- Ties the two end frames of a picnic table together. Three are used: one between the central posts, 565 mm above ground, and one between the legs under each bench, at 200 mm.
- Datum: mid-length, on the rail's axis.
- In all three places the end faces to meet are plumb steel tube sides, 640 mm either side of the datum. They are 70 mm wide with 6 mm corner radii. At the legs the face drifts 3 mm sideways by 25 mm above the axis.
- The posts have a 6 mm gas hole on the axis; their weld gas has to leave through this part.
- Loads: 1,000 N from someone standing at mid-length; or 164 Nm at each end from a shove along the table.
- Rain from above. No open hole over 8 mm.
- 600 a year.

Since the gap is the same in all three places, one piece serves them all: S235 square tube, 50 x 50 x 3 mm, sawn square to 1,280 mm.

The person standing on it governs. Taken as simply supported, 1,000 x 1,280 / 4 = 320 Nm gives 41 MPa and a sag of about 1 mm. The shove gives 21 MPa. Yield is 235 MPa.

The flat of each end face is 58 mm wide, so a 50 mm tube lands on it with 4 mm to spare on each side. That also absorbs the 3 mm drift at the legs. A 60 mm tube would hang over the rounded corners and leave gaps for the weld to fill.

Welding closes both ends, so gas needs a way out. Two 6 mm holes, 40 mm from the ends, face downwards, where rain does not fall in. They are under the 8 mm limit. The rail is powder coated with the finished frame.

CAD program (CadQuery, mm):

```python
"""Rail. The stretcher between the posts, and the low rail between the legs of each bench."""

import cadquery as cq

FRAME_X = 660  # middle of each end frame
TUBE_W = 40
RAIL_W = 50
TUBE_R = 6
WALL = 3
RAIL_L = 2 * FRAME_X - TUBE_W
VENT_D, VENT_IN = 6, 40  # too small for a child's finger


def row(count, pitch):
    """Places at an even pitch, centred on zero."""
    return [(i - (count - 1) / 2) * pitch for i in range(count)]


RAIL_VENTS = row(2, RAIL_L - 2 * VENT_IN)

bore = (
    cq.Workplane("XY")
    .box(RAIL_L, RAIL_W - 2 * WALL, RAIL_W - 2 * WALL)
    .edges("|X")
    .fillet(TUBE_R - WALL)
)
vents = (
    cq.Workplane("XY")
    .pushPoints([(x, 0) for x in RAIL_VENTS])
    .circle(VENT_D / 2)
    .extrude(-RAIL_W)
)
rail = (
    cq.Workplane("XY")
    .box(RAIL_L, RAIL_W, RAIL_W)
    .edges("|X")
    .fillet(TUBE_R)
    .cut(bore)
    .cut(vents)
)

result = rail
```
